A conveyor's idler drum turns on two 12 x 28 x 8 mm ball bearings pressed into its ends, flush with the faces of a 320 mm long tube with a 26 mm bore. We need the fixed axle inside, 200 a year. Counting from the drum's middle, side plates begin at ±162 and end at ±182. Each has a level slot, 10.2 mm high, in which the axle must slide to tension the belt without turning or drifting sideways. An M6 jack screw pulls at each end, at ±176, square to the axle and along the slot. The belt pulls back with up to 350 N in all. Indoors, dry.

Each end carries 175 N, and the jack screw acts 20 mm outside the bearing's middle, so the bending moment is 3.5 N m. On a 12 mm journal that is 21 MPa, which C45 bright bar bears without heat treatment.

The bar stays 15 mm thick between the bearings, and its shoulders stop the inner rings with 0.2 mm of play at each end. The journals are turned to 11.98 mm. The inner rings stand still here, so a sliding fit is enough and the journals enter them by hand. The 15 mm bar doesn't pass their 12 mm bores, so the axle goes into the tube before the second bearing is pressed in.

Flats 10 mm apart are milled from ±161.7 outward. They keep the axle from turning in the slots, so its threads stay in line with the jack screws. Where they begin, a shoulder meets the side plate with 0.3 mm of play and locates the axle sideways. An M6 thread goes right through each end at ±176. Overall it is 364 mm long.

The model, in build123d:

```python
"""Idler axle."""

from functools import cache
from build123d import *

LEAD_IN = 0.5
DRUM_BEARING = (12, 28, 8)
END_PLAY = 0.2
BELT_W = 320
SIDE_X, SIDE = 162, (20, 462, 50)
JACK_X = 176


def turned(profile):
    """A solid about Z from its half section as (radius, z)."""
    with BuildPart() as solid:
        with BuildSketch(Plane.XZ):
            Polygon(*profile, align=None)
        revolve(axis=Axis.Z)
    return solid.part


def both_ends(half):
    """A half section and its mirror image about z = 0."""
    return [(r, -z) for r, z in half[::-1]] + half


def block(x, y, z, mode=Mode.ADD):
    """A box between the limits given for each axis."""
    with Locations((min(x), min(y), min(z))):
        Box(abs(x[1] - x[0]), abs(y[1] - y[0]), abs(z[1] - z[0]), align=Align.MIN, mode=mode)


def facing(point, way):
    """The place of a screw or hole whose Z points along the given way."""
    return Plane(origin=point, z_dir=way).location


CORNERS = [(1, -1), (-1, -1), (1, 1), (-1, 1)]
SLIP = 0.02
AXLE_D = DRUM_BEARING[0]
AXLE_FLATS = 10
AXLE_BAR, AXLE_SHOULDER, AXLE_END = 15, BELT_W / 2 - DRUM_BEARING[2] - END_PLAY, SIDE_X + SIDE[0]
AXLE_R, AXLE_FLAT_Z = (AXLE_D - SLIP) / 2, SIDE_X - 0.3
AXLE_SECTION = both_ends([(AXLE_BAR / 2, AXLE_SHOULDER), (AXLE_R, AXLE_SHOULDER), (AXLE_R, AXLE_END - LEAD_IN), (AXLE_R - LEAD_IN, AXLE_END), (0, AXLE_END)])


@cache
def make_idler_axle():
    """Its flats slide in the side members' slots: they keep its threads in line with the jack screws, and their shoulders locate it."""
    with BuildPart() as axle:
        add(turned(AXLE_SECTION))
        for ky, kz in CORNERS:
            block((-AXLE_D, AXLE_D), (ky * AXLE_FLATS / 2, ky * AXLE_D), (kz * AXLE_FLAT_Z, kz * AXLE_END), Mode.SUBTRACT)
        with Locations(*[facing((0, 0, k * JACK_X), (1, 0, 0)) for k in (1, -1)]):
            Hole(6 / 2, AXLE_D)
    return axle.part


result = make_idler_axle()
```
